This is the small chain wheel on the travel motor of a tracked robot.
- Chain: ISO 606 10B-1, to a 26-tooth sprocket.
- The motor shaft turns at 120 rpm, and the driven wheel should do about 74.
- Shaft: ISO 14 spline 6x26x32, from a shoulder 21 in front of the motor's face to the shaft's end at 44.
- The chain's middle plane is 25.5 from that face, and a wall stands at 48.
- A mounting foot lies 51 below the shaft's axis; chain plates reach 7 beyond the pitch circle.
- Torque 246 N m at peak, in both directions, with frequent reversing.
- It must not creep along the shaft.

The speeds call for 26 × 74 / 120 = 16 teeth. The pitch circle is then 81.4 mm, and the chain's plates clear the foot by 3.

The teeth are 9 wide, to run inside a 10B chain, and start right at the shaft's shoulder, which puts them in the chain's plane. A spline only 9 long would bear about 105 MPa at peak, too much for a joint that reverses all day. So a 48 mm hub adds 14 on the wall side. Over 23 mm the flanks bear 41 MPa if they share evenly, or 68 if only 60% of their area carries, and the hub still ends 4 short of the wall.

I turn it from C45 bar and then cut the teeth. Teeth with square sides would have only 0.3 of play a side in the 9.65 between the chain's inner plates, so a chain slightly out of line would catch on their edges. I therefore round both sides of the toothed rim to a radius of 16, which leaves the tips 5 wide, with 2.3 of play a side. The spline runs straight through, so a broach can pass. One M5 set screw in the middle of the hub keeps the sprocket in line with the chain; it carries no torque.

The model, in build123d:

```python
"""Motor sprocket. The set screw only keeps it in line with the chain.
z = 0 is the wall side of the teeth, 30 in front of the motor's face; +z points back at the motor."""

from functools import cache
from math import cos, pi, radians, sin, tan
from build123d import *

PITCHES = {3: 0.5, 4: 0.7, 5: 0.8, 6: 1, 8: 1.25, 10: 1.5, 12: 1.75, 14: 1.5, 16: 1.5}
CHAIN_PITCH = 15.875
CHAIN_ROLLER = 10.16
PINION_TEETH = 16
SPROCKET_W = 9
TOOTH_TIP_W = 5
TOOTH_SIDE_R = 16  # both sides of the rim are rounded to it
PINION_HUB = (48, 14)
MOTOR_SPLINE = (6, 26, 32, 6)  # ISO 14 6x26x32: teeth, root, tip, width; 68 MPa at 246 N m
DOWN = (Align.CENTER, Align.CENTER, Align.MAX)
CUT = Mode.SUBTRACT
Y = Vector(0, 1, 0)


def frame(origin, z=(0, 0, 1), x=None):
    return Location(Plane(origin=origin, x_dir=x, z_dir=z))


def polar(r, angle):
    return r * cos(radians(angle)), r * sin(radians(angle))


def both_sides(half):
    """An outline that is symmetric about x, from its upper half."""
    return [(x, -y) for x, y in half if y] + half[::-1]


def outline(points, radius=0, plane=Plane.XY):
    """A sketch through points, with rounded corners."""
    turn = sum(a[0] * b[1] - a[1] * b[0] for a, b in zip(points, points[1:] + points[:1]))
    with BuildSketch(plane) as sketch:
        Polygon(*(points if turn > 0 else points[::-1]), align=None)
        if radius:
            fillet(sketch.vertices(), radius)
    return sketch.sketch


def half_section(*corners):
    """The section of a round piece about z: (diameter, z), or (diameter, z, chamfer)."""
    spots, points = [Vector(c[0] / 2, c[1]) for c in corners], []
    for k, (corner, spot) in enumerate(zip(corners, spots)):
        beside = (spots[k - 1], spots[(k + 1) % len(spots)])
        points += [spot + (other - spot).normalized() * corner[2] for other in beside] if len(corner) > 2 else [spot]
    return outline([(p.X, p.Y) for p in points], plane=Plane.XZ)


@cache
def tap_room(m, depth, through):
    pilot, tip = m - PITCHES[m], depth + 2.5 * PITCHES[m]
    below = [(0, -depth)] if through else [(pilot, -depth), (pilot, -tip), (0, -tip - 0.3 * pilot)]
    with BuildPart() as room:
        revolve(half_section((0, 0), (m, 0), (m, -depth), *below), Axis.Z)
    return room.part


def tap(m, depth, through=False):
    """A tapped hole down from each location; a blind one is drilled on past its thread."""
    add(tap_room(m, depth, through), mode=CUT)


def chain_radius(teeth):
    return CHAIN_PITCH / 2 / sin(pi / teeth)


def sprocket_teeth(teeth):
    """ISO 606 tooth gaps, one of them on +x."""
    seat, radius = 0.505 * CHAIN_ROLLER, chain_radius(teeth)
    with BuildSketch() as gap:
        Circle(seat)
        foot = polar(seat, 120)
        Polygon(*both_sides([foot, (foot[0] + 8, foot[1] + 8 * tan(radians(30)))]), align=None)
    with BuildSketch() as sketch:
        Circle(radius + 4)
        with PolarLocations(radius, teeth):
            add(gap.sketch, mode=CUT)
    return sketch.sketch


def rim_section():
    """Its sides are rounded to lead the chain's plates on. It runs on past the tips, where the teeth's outline ends it."""
    r, relief = TOOTH_SIDE_R, (SPROCKET_W - TOOTH_TIP_W) / 2
    start = chain_radius(PINION_TEETH) + 4 - (r ** 2 - (r - relief) ** 2) ** 0.5
    with BuildSketch(Plane.XZ) as sketch:
        with BuildLine():
            a, b = CenterArc((start, r), r, -90, 35), CenterArc((start, SPROCKET_W - r), r, 55, 35)
            Line(a @ 1, b @ 0)
            Line(b @ 1, (0, SPROCKET_W))
            Line((0, SPROCKET_W), (0, 0))
            Line((0, 0), a @ 0)
        make_face()
    return sketch.sketch


def motor_spline(play=0):
    """One tooth lies on +y."""
    teeth, root, tip, wide = MOTOR_SPLINE
    with BuildSketch() as sketch:
        with PolarLocations(tip / 2, teeth, 90):
            Rectangle(tip - root + 4, wide - play)
        Circle((tip - play) / 2, mode=Mode.INTERSECT)
        Circle((root - play) / 2)
    return sketch.sketch


d, hub = PINION_HUB
with BuildPart() as part:
    revolve(rim_section(), Axis.Z)
    extrude(Pos(0, 0, -1) * sprocket_teeth(PINION_TEETH), amount=SPROCKET_W + 2, mode=Mode.INTERSECT)
    Cylinder(d / 2, hub, align=DOWN)
    extrude(motor_spline(), amount=hub, both=True, mode=CUT)
    with Locations(frame((0, d / 2, -hub / 2), Y)):
        tap(5, 10, through=True)

result = part.part
```
